Users take a laboratory shaker's tray off to clean it. Four hand screws clamp the tray's side flanges to lugs on the carrier beneath. This part is the grip of such a screw. The datum is the flange's outer face, on the screw's axis.

- Thread: a standard M4 × 16 steel hexagon screw, its head 7 mm across flats and 2.8 mm high. It must never turn or pull out of the grip.
- Flange: 2 mm aluminium, with an open slot 4.8 mm wide that the grip must bridge.
- Lug: 2 mm thick, 0.3 mm behind the flange, with an M4 nut that ends 6.3 mm behind the datum. The screw stays in it after two turns of loosening.
- Torque: up to 0.5 N m from wet or gloved fingers.
- Room: 12.5 mm round the axis, 33 mm outwards.
- Spills, and daily wiping with 70% ethanol.
- 12,000 a year.

A grip that must never come off its screw is best moulded round it, in glass-filled nylon. The hexagon head lies 5 mm deep, with 3.2 mm of nylon over it, so its flats take the torque and it can't pull through.

That depth leaves 11 mm of thread standing out, 4.7 mm past the nut. Two turns draw it back by 1.4 mm, so it stays in the lug while the tray lifts off.

The hub's face is 11.5 mm across and keeps at least 50 mm² on the slotted flange. At 0.5 N m it presses with about 500 / (0.2 × 4) = 625 N, or up to 13 MPa, which the nylon can take.

The grip is 16.5 mm across, so full torque needs 500 / 16.5 = 30 N from each of two fingers. Twelve flutes, 0.8 mm deep, keep wet fingers from slipping. Grip and hub taper away from where the mould parts.

The model, in CadQuery:

```python
"""Thumb screw."""

import math

import cadquery as cq

ROOT_R = 0.8
THUMB_D, THUMB_L, THUMB_GRIP, THUMB_HUB, FLUTES, THUMB_SINK = 16.5, 11, 7, 12, 12, 5


def hex_screw(d, length, flats, head):
    shank = cq.Workplane("XY").circle(d / 2).extrude(-length)
    hexagon = cq.Workplane("XY").polygon(6, flats / math.cos(math.pi / 6)).extrude(head)
    return shank.union(hexagon)


def make_thumb_stud():
    return hex_screw(4, 16, 7, 2.8)


def fluted(d, count, flute_r, depth, blend):
    """A grip's outline: a circle with round flutes, blended into lobes."""
    outline = (
        cq.Sketch()
        .circle(d / 2)
        .parray(d / 2 + flute_r - depth, 180 / count, 360, count)
        .circle(flute_r, mode="s")
        .reset()
        .clean()
        .vertices()
        .fillet(blend)
        .reset()
    )
    return outline.faces().val().outerWire()


outline = fluted(THUMB_D, FLUTES, 1.4, 0.8, 0.8)
hub_d = THUMB_HUB
length = THUMB_L
grip_l = THUMB_GRIP
stud = make_thumb_stud().translate((0, 0, THUMB_SINK))

hub = cq.Solid.makeCone(hub_d / 2 - 0.25, hub_d / 2, length - grip_l)
grip = cq.Solid.makeLoft(
    [
        outline.moved(cq.Location((0, 0, length - grip_l))),
        outline.scale(0.98).moved(cq.Location((0, 0, length))),
    ]
)

result = (
    cq.Workplane(obj=hub)
    .union(cq.Workplane(obj=grip))
    .edges(cq.selectors.NearestToPointSelector((0, 0, length - grip_l)))
    .fillet(ROOT_R)
    .faces(">Z")
    .edges()
    .fillet(grip_l / 14)
    .cut(stud)
)
```
